The moving head of a laboratory pipetting machine is open at front and back, where its pistons run. Both sides need closing, preferably with one part; 400 a year.

Datum: the head's centre plane and underside.

- The head's frame is flat at front and back: two side plates, 6 mm thick with inner faces 124 mm apart, and two cross plates, 12 mm thick, with mid-heights of 41 and 147 mm.
- At the back, an arm runs rearward from each side plate, from 94 mm upward. The corner below it has an 8 mm radius.
- The head slides through a fixed collar, whose wall stands 7 mm from the frame's front and back. Nothing may touch it.
- The pump motor stands on the upper cross plate, from 153 mm upward.
- Staff see and touch the front, and wipe it with 70% ethanol.
- The cover must come off for service.

The back sets the shape, and the front can share it. Up to 86 mm the cover is 136 mm wide and hides the side plates' edges. It narrows there because the arm's corner radius starts at 94 - 8 = 86 mm. Above, it is 123 mm wide and passes between the arms with 0.5 mm each side. It ends at 153 mm, level with the upper cross plate.

It is a flat piece of 4 mm 5052 aluminium, laser-cut. That needs no tool, and one drawing serves both sides. The two side edges of the wide part are rounded to 3 mm with a cutter, since hands meet them; the sheet leaves 1 mm of straight edge behind the round. Hands meet the lower edge too, but it is drawn square: it must be broken by 0.5 mm before anodising. Anodising stands up to the ethanol.

Four M3 button-head screws go into the cross plates. Their heads are 1.65 mm high, so 7 - 4 - 1.65 = 1.35 mm remains to the collar. Cap heads, 3 mm high, would just touch it.

CAD program (CadQuery, mm):

```python
"""Head cover. Front and back of the head, drawn flat; the narrow part passes between the arms."""

import cadquery as cq

PLATE = 12
BALL_NUT_LENGTH = 28
HEAD_W, BLOCK_H, CHEEK_T, HEAD_SHEET, HEAD_R = 124, 35, 6, 4, 3
BLOCK_AT = cq.Vector(0, 0, 220)
ARM_H = 94
ARM_R = 8
DRAW, BLOW_OUT, EJECT = 18, 2, 6
SEAL_AT = BLOCK_AT + cq.Vector(0, 0, BLOCK_H)
DRIVE_T = 8
YOKE_T = 18
DRIVE_AT = SEAL_AT + cq.Vector(0, 0, PLATE + BLOW_OUT + EJECT)
YOKE_AT = DRIVE_AT + cq.Vector(0, 0, DRIVE_T)
POST_H = 14
POST_AT = YOKE_AT + cq.Vector(0, 0, YOKE_T)
PUMP_NUT_AT = POST_AT + cq.Vector(0, 0, POST_H)
TOP_AT = PUMP_NUT_AT + cq.Vector(0, 0, BALL_NUT_LENGTH + DRAW)
PUMP_MOTOR_AT = TOP_AT + cq.Vector(0, 0, PLATE)
CLEARANCE = {3: 3.4}

HEAD_FRONT_SCREWS = [
    (x, z + PLATE / 2 - BLOCK_AT.z)
    for x in (-18, 18)
    for z in (SEAL_AT.z, TOP_AT.z)
]

cover = (
    cq.Workplane("XY")
    .box(HEAD_W + 2 * CHEEK_T, ARM_H - ARM_R, HEAD_SHEET, centered=(True, False, False))
    .union(
        cq.Workplane("XY")
        .box(HEAD_W - 1, PUMP_MOTOR_AT.z - BLOCK_AT.z, HEAD_SHEET, centered=(True, False, False))
    )
    .edges("|Y and >Z and (<X or >X)")
    .fillet(HEAD_R)
    .faces(">Z")
    .workplane(origin=(0, 0, 0))
    .pushPoints(HEAD_FRONT_SCREWS)
    .hole(CLEARANCE[3])
)

result = cover
```
